On each side of a robot's bonnet, a sloping facet has a service opening that needs a removable cover.

Flat coordinates on the facet, x forward and y up the slope, from the lower rear fixing:
- M4 threads at (0, 0), (422, 0), (760, 194.5) and (-103, 194.5).
- The opening's corners: (7, 12), (419, 12), (715, 182) and (-83, 182).
- The facet ends in folds at y -18 and y 212.
- An emergency stop button, 40 across, stands at (542, 16). A hand must be able to hit it freely.
- The left facet is the mirror image of the right, and one part should serve both.
- It keeps out rain and hose water running down the slope, and carries only its own weight.
- People lift it off with bare hands.
- 24 a year.

One part can serve both sides only if it has no front or back. So this is a flat sheet without bends: turned over, the right panel is the left one.

I cut it from 1.21 mm 304, which needs no paint that screw heads or tools could chip. The outline laps the opening by 24 mm all round. The nine 4.5 mm holes lie in the middle of that lap, 12 mm from the edges.

Water running down the slope meets the upper edge, and a bare lap would let it in under the sheet. So a soft closed-cell foam strip, 8 wide and 2 thick, lies under the whole upper lap between the screws and the opening. The strip is glued to the facet, so one panel still serves both sides.

With screws only at the corners, 863 mm apart, the foam would lift the sheet and the joint would leak. So the upper row has five more, 144 mm apart, and its screws are turned in until the strip is squeezed to 1 mm. The foam then pushes back with about 0.05 N/mm², which is 0.4 N per mm of strip. The 24 mm lap, with a second moment of area of 3.54 mm⁴, bows between two screws by 0.4 × 144⁴ / (384 × 200,000 × 3.54) = 0.63 mm. In the two end bays the sheet can tilt at its corner screw, and the lap alone would bow by 0.4 × 144⁴ / (185 × 200,000 × 3.54) = 1.31 mm. But the lap is no loose strip: about 50 mm of the sheet bends with it, which brings this down to 1.31 × 24 / 50 = 0.63 mm too. So the strip stays squeezed by at least 0.3 mm. Threadlocker keeps these screws where they are set, and closes their threads, which lie on the strip's wet side.

I ask the designer of the bonnet's sides for the strip, from y 183 to y 191, and for five more M4 threads on each facet, at y 194.5 and x 40.9, 184.6, 328.4, 472.2 and 616.0.

Upper and lower edges stop 6 mm short of the folds, so the sheet and the strip lie on flat metal. The front edge runs parallel to the opening's slanted end, and that keeps it about 14 mm clear of the stop button's head.

The corners have a 5 mm radius, and the edges are broken by 0.3 mm on both faces for bare hands.

CAD program (FreeCAD, mm):

```python
"""Roof panel, as it lies on the right facet: x forward, y up the slope, z = 0 at mid-thickness.

The origin is the facet's lower rear corner. The lower rear fixing, from which the brief measures, lies at (10.8, 18).
"""

import math
import FreeCAD as App
import Part
from FreeCAD import Vector


def mix(a, b, share):
    return a + (b - a) * share


def edges_of(corners):
    return list(zip(corners, [*corners[1:], corners[0]]))


def inset(corners, amount):
    """A flat anticlockwise polygon with its edges moved inward by one amount."""
    inward = [Vector(0, 0, 1).cross(b - a).normalize() for a, b in edges_of(corners)]
    moved = []
    for k, corner in enumerate(corners):
        m, n = inward[k - 1], inward[k]
        moved.append(corner + (m + n) * (amount / (1 + m.dot(n))))
    return moved


T_PANEL = 1.21
EDGE_BREAK = 0.3  # on cut edges, a third of the thickness at most. Small sheet pieces are tumbled, large or limp ones deburred by hand; drawn where a hand meets these
CLEAR = {3: 3.4, 4: 4.5, 5: 5.5, 6: 6.6, 8: 9, 10: 11, 12: 13.5}
SHOULDER_X = 425
SHOULDER_Z = 855
RIDGE_X = 215
RIDGE_Z = 950
FLANK_REAR = -438
BONNET_REAR = -560
SLOPE = math.hypot(SHOULDER_X - RIDGE_X, RIDGE_Z - SHOULDER_Z)  # the facet's width, from shoulder to ridge
SHOULDER_REAR, SHOULDER_FRONT = Vector(0, 0, 0), Vector(170 - FLANK_REAR, 0, 0)
RIDGE_REAR, RIDGE_FRONT = Vector(BONNET_REAR - FLANK_REAR, SLOPE, 0), Vector(400 - FLANK_REAR, SLOPE, 0)

corners = inset([SHOULDER_REAR, mix(SHOULDER_REAR, SHOULDER_FRONT, 0.72), RIDGE_FRONT, RIDGE_REAR], 6)
screws = inset(corners, 12)
screws += [mix(screws[3], screws[2], k / 6) for k in range(1, 6)]  # the upper row holds the sheet down on the facet's foam strip

panel = Part.Face(Part.makePolygon([*corners, corners[0]])).extrude(Vector(0, 0, T_PANEL))
panel.translate(Vector(0, 0, -T_PANEL / 2))

# round the upright corners, then break the rim on both faces
panel = panel.makeFillet(5, [e for e in panel.Edges if abs(e.CenterOfMass.z) < 0.01])
panel = panel.makeChamfer(min(EDGE_BREAK, T_PANEL / 3), [e for e in panel.Edges if abs(e.CenterOfMass.z) > 0.01])

panel = panel.cut([Part.makeCylinder(CLEAR[4] / 2, 30, p - Vector(0, 0, 15)) for p in screws])

result = panel
Part.show(result)
```
